The crane's bail has to be joined to the end of a lifter's arm, nearer the glass than the arm itself, so that the pane hangs closer to plumb. This piece makes that connection.

The arm is a 55 mm square tube with 4 mm walls, cut at 35 degrees, so its end face is 55 mm wide and 67 mm tall. Take the centre of that face as datum. The bail is a U of 14 mm round bar with 55 mm between its legs. The legs cross the plane of that face 68 mm from the datum toward the glass. They lean 24 degrees from its normal, further toward the glass as they run out. All joints are welded, then the assembly is zinc-plated in a bath, so the tube must not trap liquid. At its far end the arm is open to the bath through a slot 18 mm wide.

In the worst case the hook pulls 4.6 kN at 19 degrees to the face's normal, leaning the same way, on a line that crosses the face's plane 78 mm from the datum. We build 150 a year.

A length of 55 x 20 mm flat bar fits between the bail's legs as it comes, so only its ends are sawn. They are bevelled at 35 degrees, and the upper one finishes flush with the arm's outer face.

At the bar's mid-thickness, the hook's line passes 48 mm beyond the tube's lower edge. The pull across the bar is 4.6 kN x cos 19° = 4.35 kN, so the moment is 210 N·m. Over a section modulus of 3,667 mm³ that is 57 MPa, which plain S235 carries easily. The thickness is there for the welds: a leg crossing 20 mm of bar at 24 degrees gets 22 mm of weld on each side. The bar runs on about 20 mm past the legs' centre to leave room for those runs.

One 10 mm hole, near the middle of the tube's end, lets the plating bath drain.

The model, in build123d:

```python
"""Arm cap.

x runs along the tube's end face toward the glass, z out of that face. The origin is at the bar's mid-thickness:
10 mm out from the centre of the face, and 7 mm from it toward the glass.
LIFT_TOP and LIFT_CAP_Z are distances from the glass with the pane upright.
"""

from math import cos, radians, tan
from build123d import *

LIFT = 55
LIFT_TOP = 220
LIFT_END_ANGLE = 35
LIFT_CAP_T, LIFT_CAP_Z, LIFT_CAP_DRAIN = 20, 122, 10  # the cap runs on toward the glass, and carries the bail near the hook's line of pull
LIFT_CAP_FROM, LIFT_CAP_TO = ((LIFT_TOP - LIFT / 2 - z) / cos(radians(LIFT_END_ANGLE)) for z in (LIFT_TOP, LIFT_CAP_Z))
UP = (Align.CENTER, Align.CENTER, Align.MIN)


def rod(d, z0, z1, mode=Mode.ADD):
    with Locations((0, 0, z0)):
        Cylinder(d / 2, z1 - z0, align=UP, mode=mode)


def bore(d, z0, z1):
    rod(d, z0, z1, Mode.SUBTRACT)


def cut_end(x, keep, mitre=0, bevel=0):
    """Saws a bar that lies along x; the cut moves by tan(mitre) with y and by tan(bevel) with z."""
    split(bisect_by=Plane((x, 0, 0), z_dir=(1, -tan(radians(mitre)), -tan(radians(bevel)))), keep=keep)


with BuildPart() as cap:
    with BuildSketch(Plane.YZ):
        Rectangle(LIFT, LIFT_CAP_T)
    extrude(amount=LIFT_CAP_TO + LIFT_CAP_T, both=True)
    cut_end(LIFT_CAP_FROM, Keep.TOP, bevel=LIFT_END_ANGLE)
    cut_end(LIFT_CAP_TO, Keep.BOTTOM, bevel=LIFT_END_ANGLE)
    bore(LIFT_CAP_DRAIN, -LIFT_CAP_T, LIFT_CAP_T)

result = cap.part
```
